We need the barrel of an enclosed induction motor for a bench grinder, 50,000 a year. It holds a laminated stator core, 130.1 mm across and 30 long, at its middle, against 0.7 N m, and the core goes in from the left. Two end bells, 135 mm across, are drawn against its end faces, 78 mm apart; their spigots are 130.28 mm across and 3 long, and they carry the bearings. The rotor runs with only 0.35 mm of air around it. Below, the barrel lies in a cradle of 67.5 mm radius, held by two M8 weld studs. The leads come out through a 10 mm grommet, 27 mm right of the middle and 20° round from the bottom toward the rear. The barrel warms by about 60 K.

The small air gap decides most of this: stator and both bells must share one centre line, so all three seats are bored in one chucking. The barrel is S355 strip, rolled and seam-welded. Studs are welded on before boring, so that no weld pulls the seats out of true, and powder coat comes last.

Steel grows with the core. Aluminium would grow about 0.09 mm more at 60 K and lose nearly all the grip of the press fit. The seat is 130.0 mm for the 130.1 mm core, which strains the shell by 0.1 / 130, or 160 MPa at most. The ends are bored to 130.3 mm, so the core slides past the left spigot seat before it is pressed. It ends at a stop, 128 mm in bore and 3 long, which sets its position. The finished wall is 2.35 to 3.5 mm.

The model, in CadQuery:

```python
"""Motor shell."""

import cadquery as cq

LEAD_X = 27
LEAD_ANGLE = 20
LEAD_HOLE = 10
SHELL_D, SHELL_L, SHELL_EDGE = 135, 78, 0.3
STATOR_D = 130
STACK = 30
SHELL_BORE, STOP_D, STOP_L = STATOR_D + 0.3, STATOR_D - 2, 3  # the stator passes the seat of the spigot freely and is pressed to a stop

SHELL_PROFILE = [  # (x, radius) along the bore: left spigot seat, stator seat, stop, right spigot seat
    (-SHELL_L / 2, SHELL_BORE / 2), (-STACK / 2 - 1, SHELL_BORE / 2), (-STACK / 2, STATOR_D / 2), (STACK / 2, STATOR_D / 2), (STACK / 2, STOP_D / 2),
    (STACK / 2 + STOP_L, STOP_D / 2), (STACK / 2 + STOP_L, SHELL_BORE / 2), (SHELL_L / 2, SHELL_BORE / 2)]

shell = (
    cq.Workplane("XY")
    .polyline([*SHELL_PROFILE, (SHELL_L / 2, SHELL_D / 2), (-SHELL_L / 2, SHELL_D / 2)])
    .close()
    .revolve(360, (0, 0, 0), (1, 0, 0))
    .faces("<X or >X")
    .edges()
    .chamfer(SHELL_EDGE)
)

lead_hole = (
    cq.Workplane("XY", origin=(LEAD_X, 0, -SHELL_D / 2))
    .circle(LEAD_HOLE / 2)
    .extrude(10, both=True)
    .rotate((0, 0, 0), (1, 0, 0), LEAD_ANGLE)
)

result = shell.cut(lead_hole)
```
